A steel gripper jaw, 27.7 mm thick, slides 20 mm at up to 400 mm/s in a greased, hard-anodised aluminium channel 27.97 mm wide, and needs bearing pads in its two sides to stop it rocking. Each side offers two strips, 24 mm apart between centres, 30 mm long in the direction of travel and 8 mm wide, and up to 2 mm deep into the steel. A moment of 62 N m on the jaw presses one pad on each side; total play between pads and channel should be about 0.02 mm, and 2,400 pads are needed a year.

Over 24 mm, the moment becomes 62,000/24 = 2,580 N on a pad. A pad of 28 x 7 mm with round ends has 185 mm², so the mean pressure is 14 MPa. Phosphor bronze carries that and runs well on a greased hard coat, where bare steel on the wall could score it.

The shape is flat, so the pads are laser cut from sheet and tumbled. They need no tool, and the full round ends suit a pocket cut with an end mill.

Cutting to 0.02 mm of play isn't possible, so the thickness is settled last. The pad is bonded to the jaw and its face ground there to suit the channel, ending at 1.8 mm. Most of that lies within the jaw's side, and about 0.12 mm stands proud to keep the steel off the wall. Grinding takes off the tumbled edge and leaves the face's rim sharp, so the rim is lightly broken with a stone afterwards and the pad wiped clean; otherwise it could scrape the grease off the wall and dig in as the jaw reverses.

The part in FreeCAD (millimetres):

```python
"""Slide pad. z = 0 is its back, which is bonded to the floor of a jaw's pocket."""

import FreeCAD as App
import Part
from FreeCAD import Vector

PAD_L = 28
PAD_W = 7
PAD_T = 1.8

r = PAD_W / 2
x = PAD_L / 2 - r

outline = Part.Wire([
    Part.LineSegment(Vector(-x, -r, 0), Vector(x, -r, 0)).toShape(),
    Part.Arc(Vector(x, -r, 0), Vector(x + r, 0, 0), Vector(x, r, 0)).toShape(),
    Part.LineSegment(Vector(x, r, 0), Vector(-x, r, 0)).toShape(),
    Part.Arc(Vector(-x, r, 0), Vector(-x - r, 0, 0), Vector(-x, -r, 0)).toShape(),
])
pad = Part.Face(outline).extrude(Vector(0, 0, PAD_T))

result = pad
Part.show(result)
```
